Frame for a benchtop instrument's cam drive. Datum: camshaft axis, midway between bearings; y rearward, z up.

- Base: z −13, 3 mm acrylic. Cover: y −14.8.
- Bearings: 13 × 5, flange 15 × 1.1, outer faces at x ±38, 122 N up each. The 6 mm shaft arrives with its cams (9 radius) fitted.
- Rocker pin: 5 × 65, from x −38 to 27, at y 16, z −6.5, 400 N down from four rockers, 10 wide, at x ±7.5 and ±17.7.
- M3 screws: (±38.5, 27) and (±38.5, 58) at z 14 and −13; (±28.8, 34) at z −1. M2: (±28, 9.5) at z 6.5.
- Right outer face: 3 mm dowels at y ±11, z −9; M3 at y 18.5, z −0.5 and 9.
- Front: magnet 20 × 5 × 4 at x −24, z −2.8; Hall switch 8.5 × 4 × 5 at x 26.25, z −4, its lead leaving right.
- Optics' ribbon: 4.8 × 0.8, flat on the base, leaving right at y 51.

Indoors; 100 a year.

The shaft arrives with its cams on, so the frame is open below. Each wall has a 6.4 mm slot through which the shaft rises to its place; the bearings are then pressed in from outside. The cams push the shaft up, away from the slot, onto solid wall.

Walls, saddles, shelves and lead grooves in one piece would take many milling set-ups, so I print it in PA12. Printing alone is too coarse for fits: bearing seats, pin bore and dowel holes are reamed in one jig, 0.05 under size for a press.

Walls are 5 mm thick. A seat carries 122 N on 13 × 3.9, about 2.4 MPa. The pin rests on a middle saddle 4.6 wide and two outer ones. On a stiff base the middle one would take half the 400 N: 200 over 4.6 × 5 is 8.7 MPa. But it stands on the acrylic, which would bend by some 2 mm under 200 N, while the pin, held at its ends alone, sags only 0.1. So the outer saddles take nearly all, about 200 each, and the right one holds just the pin's last 4.1: 200 over 4.1 × 5 is 9.8 MPa, still far below the 45 or so at which PA12 yields.

A 3 mm hole behind the pin lets a punch drive it out. Screws go into heat-set inserts, and kerbs keep leads off the rockers.

CAD program (FreeCAD, mm):

```python
"""Drive frame. Open below, from where the cam stack and the rockers go in; the base plate closes it."""

import FreeCAD as App
import Part
from FreeCAD import Vector

M2 = 2
M3 = 3
INSERT_LENGTH = {M2: 3, M3: 4}              # heat-set inserts
LEAD_IN = 0.3                               # chamfer on bores and shaft ends
PRINT_PLAY = 0.2
PRESS = 0.05                                # interference of press fits in nylon
BAY_X = -32
BAY_W = 66
PIVOT_Z = 63.5
MAGNET_X = 21.5
MAGNET_DROP = 53.3
FRAME_MAGNET, MAGNET_PROUD = (20, 5, 4), 0.5                     # pulls with 3.3 N through the cover, across 2.3 mm
DRIVE_X = -29.5
CAM_Z = 13
SHAFT_D = 6
CAM_BASE_R = 6
CAM_LIFT = 3
CAM_T = 2.5
CAM_HUB_L = 2
SPACER_L = 14
RING_GAP = 2.2
INNER_CAM_X = SPACER_L / 2 + CAM_HUB_L + CAM_T / 2
OUTER_CAM_X = INNER_CAM_X + CAM_T + RING_GAP
PAIR_X = (INNER_CAM_X + OUTER_CAM_X) / 2
BEARING_D = 13
BEARING_FLANGE_D = 15
BEARING_FLANGE_T = 1.1
BRACKET_SCREWS, DOWELS, DOWEL = [(18.5, -0.5), (18.5, 9)], [(-11, -9), (11, -9)], (3, 10)   # y and z in the frame's right wall
ROCKER_Y, ROCKER_Z, ROCKER_W = 16, -6.5, 10                      # the pivot, level with follower and arm, so that neither scrubs
ROCKER_PIN_D = 5
ROCKER_PIN_L = 65
PUNCH_D = 3                                 # hole behind the pin, through which it is driven out
FRAME_FRONT, FRAME_TOP, WALL_TOP, KERB_TOP, KERB_T = -14, 6.5, 14, -5, 2
WALL_X, WALL_T, FRONT_WALL_T, WALL_REBATE = BAY_W / 2, 5, 5.3, 1
BOSS_X, BOSS_D, BOSS_YS = 38.5, 9, (27, 58)                      # for the anvil's screws above and the base's below
SADDLE_YS = (7.5, 21)                       # carry the rockers' pin and the deck
KERB_Y, SHELF_T = 46.5, 7                   # the cross kerb, and the shelves that carry the bed
HALL_WAY_X, HALL_WAY_Y, HALL_WAY = 28, 37, 2                     # groove of the hood sensor's lead
OPTICS_WAY_Y = 51
OPTICS_WAY = (5, 1.5)
DECK_T, DECK_NOSE = 2.5, 2
DECK_SCREW = (28, 9.5)
BED_TOP = 15
DECK_BACK = 63
BED_UNDER = -1
BED_SCREW = (28.8, 34)
FUNNEL_Y = 7.5
HALL_XS, HALL_T, HALL_ZS = (22, 30.5), 4, (-6.5, -1.5)
SIDES = (-1, 1)
BEARING_X = WALL_X + WALL_T                 # the flanges lie flush in the walls' outer faces
ROCKER_XS = [s * PAIR_X + t * (ROCKER_W + PRINT_PLAY) / 2 for s in SIDES for t in SIDES]
ROCKER_ROOM = (ROCKER_XS[2] - ROCKER_W / 2 - PRINT_PLAY, ROCKER_XS[3] + ROCKER_W / 2 + PRINT_PLAY)
MAGNET_Z = PIVOT_Z - MAGNET_DROP - CAM_Z
FRAME_MAGNET_X = BAY_X - MAGNET_X - DRIVE_X
UP, DOWN = Vector(0, 0, 1), Vector(0, 0, -1)
RIGHT, LEFT = Vector(1, 0, 0), Vector(-1, 0, 0)
FRAME_SCREWS = [(s * BOSS_X, y) for y in BOSS_YS for s in SIDES]
DECK_SCREWS = [(s * DECK_SCREW[0], DECK_SCREW[1]) for s in SIDES]
BED_SCREWS = [(s * BED_SCREW[0], BED_SCREW[1]) for s in SIDES]


def block(xs, ys, zs):
    """A block between limits in x, y and z."""
    return Part.makeBox(xs[1] - xs[0], ys[1] - ys[0], zs[1] - zs[0], Vector(xs[0], ys[0], zs[0]))


def both(half):
    return -half, half


def bore(diameter, depth, at, facing, lead_in=LEAD_IN):
    """A flat-ended hole with a lead-in, from a point into the face that looks in the direction facing."""
    inward = facing * -1
    hole = Part.makeCylinder(diameter / 2, depth, at, inward)
    if lead_in:
        hole = hole.fuse(Part.makeCone(diameter / 2 + lead_in, diameter / 2, lead_in, at, inward))
    return hole


def insert_hole(thread, at, facing):
    return bore(thread + 1, INSERT_LENGTH[thread] + 2, at, facing, lead_in=0)


floor, back = -CAM_Z, DECK_BACK - PRINT_PLAY
low, high = (floor, KERB_TOP), (floor, FRAME_TOP)

frame = block((0, WALL_X), (FRAME_FRONT, FRAME_FRONT + FRONT_WALL_T), high)
nose = Vector(WALL_X / 2, FRAME_FRONT, FRAME_TOP)
frame = frame.makeChamfer(DECK_NOSE, [e for e in frame.Edges if (e.CenterOfMass - nose).Length < 1e-4])
frame = frame.cut(block((INNER_CAM_X - CAM_T, OUTER_CAM_X + CAM_T), both(CAM_BASE_R + CAM_LIFT + 0.5), high))
wall = block((WALL_X, BEARING_X), (FRAME_FRONT, back), (floor, WALL_TOP))
wall = wall.cut(block((WALL_X, WALL_X + WALL_REBATE), (FUNNEL_Y - PRINT_PLAY, back), (FRAME_TOP, WALL_TOP)))
parts = [wall, block((0, BEARING_X), (back - KERB_T, back), (floor, BED_TOP - DECK_T - PRINT_PLAY))]
for y in BOSS_YS:
    parts.append(Part.makeCylinder(BOSS_D / 2 - PRINT_PLAY, WALL_TOP - floor, Vector(BOSS_X, y, floor)))
# Saddles of the rockers' pin, and the kerbs that tie them and keep the leads from the rockers
parts.append(block((0, ROCKER_ROOM[0]), (ROCKER_Y - ROCKER_PIN_D, SADDLE_YS[1]), high))
parts.append(block((ROCKER_ROOM[1], WALL_X), SADDLE_YS, high))
parts.append(Part.makeCylinder(M2 + 1, FRAME_TOP - floor, Vector(*DECK_SCREW, floor)))
for xs in ((0, ROCKER_ROOM[0]), (ROCKER_ROOM[1], ROCKER_ROOM[1] + KERB_T)):
    parts.append(block(xs, (ROCKER_Y, KERB_Y), low))
parts.append(block((0, WALL_X), (KERB_Y, KERB_Y + KERB_T), low))
parts.append(block((ROCKER_ROOM[1], WALL_X), (SADDLE_YS[1], KERB_Y), (BED_UNDER - SHELF_T, BED_UNDER)))
for part in parts:
    frame = frame.fuse(part)
frame = frame.removeSplitter()

# The bearing's seat, and the slot with its funnel through which the shaft is raised into it
slot = SHAFT_D / 2 + PRINT_PLAY
outline = [(-slot - 1, floor), (slot + 1, floor), (slot, floor + 1), (slot, 0), (-slot, 0), (-slot, floor + 1), (-slot - 1, floor)]
profile = Part.Face(Part.makePolygon([Vector(0, y, z) for y, z in outline]))
frame = frame.cut(profile.extrude(Vector(BEARING_X, 0, 0)))
frame = frame.cut(bore(BEARING_FLANGE_D + 2 * PRINT_PLAY, BEARING_FLANGE_T, Vector(BEARING_X, 0, 0), RIGHT, lead_in=0))
frame = frame.cut(bore(BEARING_D - PRESS, WALL_T - BEARING_FLANGE_T, Vector(BEARING_X - BEARING_FLANGE_T, 0, 0), RIGHT))
frame = frame.fuse(frame.mirror(Vector(0, 0, 0), Vector(1, 0, 0))).removeSplitter()

pin_end = Vector(-BEARING_X, ROCKER_Y, ROCKER_Z)
cuts = [bore(ROCKER_PIN_D - PRESS, ROCKER_PIN_L, pin_end, LEFT),
        bore(PUNCH_D, 2 * BEARING_X, pin_end, LEFT, lead_in=0)]
for y, z in DOWELS:
    cuts.append(bore(DOWEL[0] - PRESS, DOWEL[1] / 2, Vector(BEARING_X, y, z), RIGHT))
for x, y in FRAME_SCREWS:
    cuts.append(insert_hole(M3, Vector(x, y, WALL_TOP), UP))
    cuts.append(insert_hole(M3, Vector(x, y, floor), DOWN))
for y, z in BRACKET_SCREWS:
    cuts.append(insert_hole(M3, Vector(BEARING_X, y, z), RIGHT))
for x, y in BED_SCREWS:
    cuts.append(insert_hole(M3, Vector(x, y, BED_UNDER), UP))
for x, y in DECK_SCREWS:
    cuts.append(insert_hole(M2, Vector(x, y, FRAME_TOP), UP))
magnet_x, magnet_z = FRAME_MAGNET[0] / 2 + PRINT_PLAY, FRAME_MAGNET[1] / 2 + PRINT_PLAY
cuts.append(block((FRAME_MAGNET_X - magnet_x, FRAME_MAGNET_X + magnet_x),
                  (FRAME_FRONT - MAGNET_PROUD, FRAME_FRONT - MAGNET_PROUD + FRAME_MAGNET[2]),
                  (MAGNET_Z - magnet_z, MAGNET_Z + magnet_z)))
# Pocket of the hood's Hall switch, and the way of its lead along the floor and out through the right wall
cuts.append(block((HALL_XS[0] - PRINT_PLAY, WALL_X), (FRAME_FRONT, FRAME_FRONT + HALL_T), (HALL_ZS[0], FRAME_TOP)))
way_xs = (HALL_WAY_X - HALL_WAY / 2, HALL_WAY_X + HALL_WAY / 2)
cuts.append(block(way_xs, (FRAME_FRONT, 0), (floor, HALL_ZS[0])))
cuts.append(block(way_xs, (0, HALL_WAY_Y), (floor, floor + HALL_WAY)))
for y, (width, height) in ((HALL_WAY_Y, (HALL_WAY, HALL_WAY)), (OPTICS_WAY_Y, OPTICS_WAY)):
    cuts.append(block((WALL_X, BEARING_X), (y - width / 2, y + width / 2), (floor, floor + height)))
for tool in cuts:
    frame = frame.cut(tool)

result = frame.removeSplitter()
Part.show(result)
```
